In a glazing robot's tilt linkage, two links push and pull the head through this cross pin.

Distances are along the pin, from its middle:

- Two head cheeks, bored 20 mm, from 25.4 to 38.1 on each side. The pin is held still in them.
- Two links with 20 mm bushes, from 11 to 24 on each side; they turn on the pin.
- Each cheek has a 5 mm bore through it, square to the pin, at 31.75; a spring pin goes into one of them.
- The whole joint swings between two fixed plates 82.5 mm apart. Nothing may touch them. With the pane upright, the joint stands clear in front of them, and the pin can be drawn out sideways.
- Load: 25 kN, shared by the links, in both directions.

It must come out for changing the bushes. Outdoors; 60 a year.

The cheeks measure 76.2 mm over their outer faces, and the fixed plates stand 82.5 mm apart. That leaves about 3 mm a side, too little for a bolt head or a nut. So the pin has neither: it is 78 mm long, stands 0.9 mm proud at each end and clears the plates by 2 mm.

Each link brings 12.5 kN about 14 mm from the middle of its cheek. That is 179 N m, or 230 MPa in a 20 mm pin. Mild steel would be at its limit, so the pin is turned from 42CrMo4.

The diameter is 19.94 mm, which lets it slide through cheeks and bushes. One 5 mm cross hole, within a cheek, takes the spring pin that stops it turning or wandering. Chamfers of 1 mm lead it in.

The part in CadQuery (millimetres):

```python
"""Flush pin."""

import cadquery as cq

T13 = 12.7
PIN = 20
PIN_PLAY = 0.06
FLUSH_PIN = 78
CROSS_PIN = 5
POST_W = 50.8
POST_X = POST_W / 2

LEVER_CROSS_PIN = POST_X + T13 / 2


def headless_pin(d, cross_holes):
    """Has no head, and so passes between the fixed plates. One end lies on z = 0; the cross holes are given from the pin's middle."""
    r = (d - PIN_PLAY) / 2
    part = cq.Workplane("XY").circle(r).extrude(FLUSH_PIN).faces("<Z or >Z").edges().chamfer(1)
    for x in cross_holes:
        part = part.cut(
            cq.Workplane("XZ", origin=(0, d / 2, FLUSH_PIN / 2 + x)).circle(CROSS_PIN / 2).extrude(d)
        )
    return part


result = headless_pin(PIN, [LEVER_CROSS_PIN])
```
